We need the underside of a drone's left outer wing. x runs outward from the joint, and distances back start at the leading edge there.

- Chord 325 mm at x 0 and 168 at x 1250. The leading edge moves back 46 over that length. Greatest depth below the chord line is 5.5%.
- The root rib's rim ends at x 7.8, and the tip starts at 1250.2. A solid nose covers the first 2% of chord.
- Aileron: 512 long, 1.5 play at each end. Its hinge starts at x 632, 216.7 back, and runs outward 5.1° forward. Its nose radius is 8.3.
- Servo cover: 54 along the hinge by 62, corners 3. Its centre is 31 outboard of the aileron's inner end and 69 ahead of the hinge.
- Antenna socket, 7.4 across: x 932, 120 back. Probe peg, 9.8 across: x 847, 134 back.

Ribs, carbon stringers and a spar, whose middle is 91 back, will fit your inner face. Torsion reaches 10 N m. Sun heats it to 70 °C. 150 a year.

The skin is glued to carbon, so it must not grow. A polycarbonate sheet of this length would gain over 4 mm between 20 and 70 °C. Birch plywood with its grain spanwise hardly moves.

The curve is single, so the outline and all openings are cut flat by laser and the sheet is then rolled hot. It is gentle but for the front edge, where its radius falls from 31 mm at the root to 16 at the tip. Dry birch plywood can crack there, so the sheet is soaked in hot water first, and dried on its form. Varnish on both faces and all edges keeps water out, and paint follows. Wherever something is glued on, the skin is masked and stays bare, because a joint on varnish is only as strong as the varnish. Inside, that is along ribs, stringers, spar, nose, trailing edge, tip and the wall ahead of the aileron, and round the antenna socket; outside, it is under the probe's mount.

At the root 10 N m makes a shear of about 0.5 N/mm, which is 0.5 MPa in 1 mm. At the servo opening only the cell ahead of the spar stays closed, about 1900 mm². The whole 10 N m would make 10 000 / (2 × 1900) = 2.6 N/mm there, or 2.6 MPa, and birch plywood bears about 9 MPa in shear. The stringers guard against buckling, so 1 mm is enough, and the skin weighs about 0.27 m² × 0.7 kg/m² = 0.19 kg.

It spans x 8 to 1250, from 2% of chord to the trailing edge. The aileron's bay is 515 long and opens 6 mm ahead of the hinge, so the skin laps the round nose. The servo opening has 0.4 mm round its cover. The antenna gets an 8 mm hole and the peg 10 mm.

The model, in build123d:

```python
"""Left lower skin. The origin is the leading edge at the joint. The skin is drawn as a right one and then mirrored, so outward is -x; back is -y, and up is +z."""

import math
from functools import cache
from build123d import *

SIDES = (1, -1)  # right, left
JOINT_X = 700
WING_LE, WING_Z, INCIDENCE, DIHEDRAL = 675, 230, 2, 4
ROOT_CHORD, TIP_CHORD, TIP_SWEEP = 325, 168, 46
PANEL_FROM, PANEL_TO = 8, 1250
FOIL_DOWN = 0.055
SKIN, TRAILING = 1, 1.3  # a skin's wall, and its height at the trailing edge. Birch aircraft plywood, face grain spanwise: it stays as long as the carbon in sun and frost
SKIN_FROM = 0.02  # the part of the chord where the plywood begins, on the nose strip's flanks; the seam is filled and sanded flush
LOCK_Y = -140
LOCK_Z = 31.6
LOCK_SLOPE = 4.1
LOCK_RISE = 1.65
LOCK_X = 38
LOCK_BOSS = 9
PITOT_X = 847
PITOT_END = -126
PITOT_PILOT = 10
ANTENNAS = {1: (847, -130, 165, 12, 10), -1: (932, -120, 205, 11, 6)}  # x, y, length, diameter at root and tip
FLAP_CHORD = 52
COVE = 6
AILERON_FROM, AILERON_L, AILERON_Z = 632, 512, 2.2
END_PLAY = 1.5  # at each end: an aileron gains 0.034 a kelvin on its bay, and still has 1 in all at 80 C
PUSHROD = 80
SERVO = (33, 36, 15)
COVER_X = (4, 58)
COVER_Y = (-41, 21)
COVER_R = 3
SERVO_LEAN = {"wing": -4.4, "tail": -3.5}  # the cover follows the skin
WING = Pos(0, -WING_LE, WING_Z) * Rot(INCIDENCE, 0, 0)
OUTER = {s: WING * Pos(s * JOINT_X, 0, 0) * Rot(0, -s * DIHEDRAL, 0) for s in SIDES}
LOCK = {s: WING * Pos(s * JOINT_X, LOCK_Y, LOCK_Z) * Rot(LOCK_SLOPE, 0, 0) * Rot(0, -s * LOCK_RISE, 0) * Rot(0, 0, 90 - s * 90) for s in SIDES}


def window(xs, ys, radius=0, mode=Mode.SUBTRACT):
    """A rectangle in the open BuildSketch."""
    with Locations((sum(xs) / 2, sum(ys) / 2)):
        size = abs(xs[1] - xs[0]), abs(ys[1] - ys[0])
        RectangleRounded(*size, radius, mode=mode) if radius else Rectangle(*size, mode=mode)


def rounds(d, *centres, mode=Mode.SUBTRACT):
    """Circles in the open BuildSketch."""
    with Locations(*centres):
        Circle(d / 2, mode=mode)


def mirrored(piece):
    with BuildPart() as other:
        add(piece)
        mirror(about=Plane.YZ, mode=Mode.REPLACE)
    return other.part


def seen_from(frame, place):
    return frame.inverse() * place


def foil_height(u, chord, height):
    return 10 * height * chord * (0.2969 * u**0.5 - 0.126 * u - 0.3516 * u**2 + 0.2843 * u**3 - 0.1036 * u**4) + math.copysign(TRAILING, height) * u


def foil_point(u, chord, height, inset=0.0):
    """(y, z) from the leading edge, at a part of the chord and so far inside the skin. A negative height is the underside."""
    if not u:
        return -inset, 0
    slope = (foil_height(u + 1e-5, chord, height) - foil_height(u - 1e-5, chord, height)) / (2e-5 * chord)
    shift = inset * math.copysign(1, height) / math.hypot(1, slope)
    return -u * chord - shift * slope, foil_height(u, chord, height) - shift


def foil_run(plan, x, height, start, end, inset=0.0):
    """A stretch of the aerofoil's upper or lower curve, between two parts of the chord."""
    chord, nose = plan(x)
    us = [(start**0.5 + (end**0.5 - start**0.5) * k / 12) ** 2 for k in range(13)]
    return Edge.make_spline([Vector(x, nose + y, z) for y, z in (foil_point(u, chord, height, inset) for u in us)], parameters=list(range(13)))


def panel_plan(x):
    return ROOT_CHORD + (TIP_CHORD - ROOT_CHORD) * x / PANEL_TO, -TIP_SWEEP * x / PANEL_TO


AILERON_SKEW = math.degrees(math.atan((ROOT_CHORD - TIP_CHORD - TIP_SWEEP) / PANEL_TO))
AILERON_Y = panel_plan(AILERON_FROM)[1] - panel_plan(AILERON_FROM)[0] + FLAP_CHORD / math.cos(math.radians(AILERON_SKEW))
AILERON = {s: Pos(s * AILERON_FROM, AILERON_Y, AILERON_Z) * Rot(0, 0, s * AILERON_SKEW) for s in SIDES}
COVER_Z = -SERVO[2] / 2


def bay(lean):
    """From a hinge to its servo's axis."""
    return Rot(lean, 0, 0) * Pos(0, PUSHROD, 0)


def servo_opening(hinge, hand, lean):
    """The cover's outline in the chord plane."""
    centre = (hinge * bay(lean) * Pos(hand * sum(COVER_X) / 2, sum(COVER_Y) / 2, COVER_Z)).position
    with BuildSketch() as opening:
        with Locations(Pos(centre.X, centre.Y) * Rot(0, 0, hinge.orientation.Z)):
            RectangleRounded(COVER_X[1] - COVER_X[0] + 0.8, COVER_Y[1] - COVER_Y[0] + 0.8, COVER_R + 0.4)
    return opening.sketch


def plan_of(frame, place, drop=0.0):
    spot = (seen_from(frame, place) * Pos(0, 0, -drop)).position
    return spot.X, spot.Y


@cache
def panel_cutouts(upper, side):
    """As they lie on the right panel; the left one's are mirrored with it."""
    with BuildSketch() as cutouts:
        with Locations(Pos(AILERON_FROM, AILERON_Y) * Rot(0, 0, AILERON_SKEW)):
            window((-END_PLAY, AILERON_L + END_PLAY), (COVE, -FLAP_CHORD - 8), 1.6, Mode.ADD)
        if upper:
            rounds(LOCK_BOSS + 1.5, plan_of(OUTER[1], LOCK[1] * Pos(LOCK_X, 0, 0)), mode=Mode.ADD)
        else:
            add(servo_opening(AILERON[1], 1, SERVO_LEAN["wing"]))
            rounds(8, ANTENNAS[side][:2], mode=Mode.ADD)
            if side < 0:
                rounds(PITOT_PILOT, (PITOT_X, PITOT_END - 8), mode=Mode.ADD)
    return cutouts.sketch


def skin_section(plan, x, height, start, end, insets=(0, SKIN)):
    """A sheet that follows half an aerofoil, with square edges."""
    outer, inner = (foil_run(plan, x, height, start, end, inset) for inset in insets)
    return Wire([outer, Edge.make_line(outer @ 1, inner @ 1), inner, Edge.make_line(inner @ 0, outer @ 0)])


def skin(plan, height, xs, cutouts=None, end=1):
    with BuildPart() as shell:
        add(Solid.make_loft([skin_section(plan, x, height, SKIN_FROM, end) for x in xs], ruled=True))
        if cutouts:
            extrude(cutouts.moved(Pos(0, 0, -40)), amount=80, mode=Mode.SUBTRACT)
    return shell.part


PANEL_SPAN = (PANEL_FROM, PANEL_TO)


@cache
def make_left_lower_skin():
    return mirrored(skin(panel_plan, -FOIL_DOWN, PANEL_SPAN, panel_cutouts(False, -1)))


result = make_left_lower_skin()
```
